The base of a round display cabin is wrapped in a bright skirt made in two halves, so that it comes off sideways for service. Design the rear half. Zero height is the underside of the base plate, which is 70 mm above the floor; angles run from one seam (0°) to the other (180°).

- Base plate: 717.6 mm across, 8 mm thick, with M4 threads in its edge at 4 mm height and at 10, 70, 110 and 170°.
- Seam straps, reaching 4° to either side of each seam, have M4 threads at 45 mm height, 2° from the seam.
- A clear tube, 720 mm outside, starts at 102 mm; the skirt must look flush with it.
- A flat connector panel is centred at 90°, 340 mm behind the axis, 224 mm wide, from 8 to 67 mm high. Its fittings take up 182 mm of the width.
- A 3 mm deck, as wide as the base plate, closes the base at 68 mm height.
- A fan, rated 64 m³/h in free air, blows out through this half. No air opening may be wider than 5 mm.
- Visitors touch it. Yearly need: 100.

A flush, bright band that hands and shoes touch suggests polished 304. I cut a 1 mm strip by laser with all its openings, break the edges by 0.2 mm, and roll it to a 718 mm bore. The outside is then 720 mm, like the tube.

The band is 104 mm high, from 4 mm below the plate to 2 mm under the tube. It spans 179.9°, which leaves about 0.6 mm at each seam for fitting.

The panel's window is 32° wide, about 198 mm. It clears the fittings, and the panel's ends stay hidden behind the band. It is open at the bottom, and a 34 mm bridge joins the two sides above it.

Air leaves through 16 upright slots near each seam, 3 x 36 mm. Together they open 3,456 mm², so the full 64 m³/h would pass at about 5 m/s. That takes about 44 Pa, and a fan gives its free-air flow only against no pressure, so less will pass; the base's temperature must be tried at full load. The first slot is at 8°, clear of the strap. The webs between slots are 6.4 mm wide and keep the strip rolling evenly.

The model, in CadQuery:

```python
"""Rear skirt. z = 0 is the band's lower edge, 4 mm below the base plate's underside; the levels below count from the floor."""

import math
import cadquery as cq

CLEAR = {3: 3.4, 4: 4.5, 5: 5.5, 6: 6.6, 8: 9}  # ISO 273, medium
THIN_BREAK = 0.2
DECK_LEVEL = 170  # the skirt's top edge
TUBE_D = 720
BAND_T = 1
BAND_BORE = TUBE_D - 2 * BAND_T  # the skirt lies flush with the tube
SKIRT_Z, SKIRT_TOP = 66, DECK_LEVEL
BASE_Z, BASE_T = 70, 8
SKIRT_ARC, SKIRT_SCREW_ANGLES = 179.9, (10, 70, 110, 170)  # of one half
STRAP_Z = 115
STRAP_SCREW_ANGLE = 2
VENT_SIZE, VENT_Z, VENT_FIRST, VENT_STEP, VENT_COUNT = (3, 36), 112, 8, 1.5, 16  # the base's air leaves at both ends of the rear skirt
WINDOW_ANGLE, WINDOW_H = 32, 70  # in the rear skirt, for the panel


def polar(r, angle):
    return r * math.cos(math.radians(angle)), r * math.sin(math.radians(angle))


def sector(angle, middle):
    """Wedge about the cabin's axis, for the openings of rolled pieces."""
    return cq.Workplane("XY").polyline(
        [polar(r, middle + side * angle / 2) for r, side in ((TUBE_D / 4, -1), (TUBE_D, -1), (TUBE_D, 1), (TUBE_D / 4, 1))]
    ).close()


def screw_hole(z, angle):
    """Radial drill through the band."""
    return (
        cq.Workplane("YZ", origin=(BAND_BORE / 2, 0, z))
        .circle(CLEAR[4] / 2)
        .extrude(5, both=True)
        .rotate((0, 0, 0), (0, 0, 1), angle)
    )


SKIRT_SCREWS = [(BASE_Z + BASE_T / 2 - SKIRT_Z, angle) for angle in SKIRT_SCREW_ANGLES]
STRAP_SCREWS = [(STRAP_Z - SKIRT_Z, angle) for angle in (STRAP_SCREW_ANGLE, 180 - STRAP_SCREW_ANGLE)]

# Each half goes on from the side and is screwed to the base plate's edge.
skirt = (
    cq.Workplane("XZ")
    .moveTo(BAND_BORE / 2, 0)
    .rect(BAND_T, SKIRT_TOP - SKIRT_Z, centered=False)
    .revolve(SKIRT_ARC, (0, 0, 0), (0, 1, 0))
    .rotate((0, 0, 0), (0, 0, 1), 90 - SKIRT_ARC / 2)
)

skirt = skirt.cut(sector(WINDOW_ANGLE, 90).extrude(WINDOW_H))

vents = (
    cq.Workplane("XY", origin=(0, 0, VENT_Z - SKIRT_Z))
    .polarArray(BAND_BORE / 2, VENT_FIRST, VENT_STEP, VENT_COUNT, fill=False)
    .box(4 * BAND_T, VENT_SIZE[0], VENT_SIZE[1])
)
skirt = skirt.cut(vents).cut(vents.mirror("YZ"))

# The edges of the band's outer and inner face are broken, those of the round screw holes stay sharp.
skirt = skirt.faces("%CYLINDER").edges().chamfer(THIN_BREAK)

for z, angle in SKIRT_SCREWS + STRAP_SCREWS:
    skirt = skirt.cut(screw_hole(z, angle))

result = skirt
```
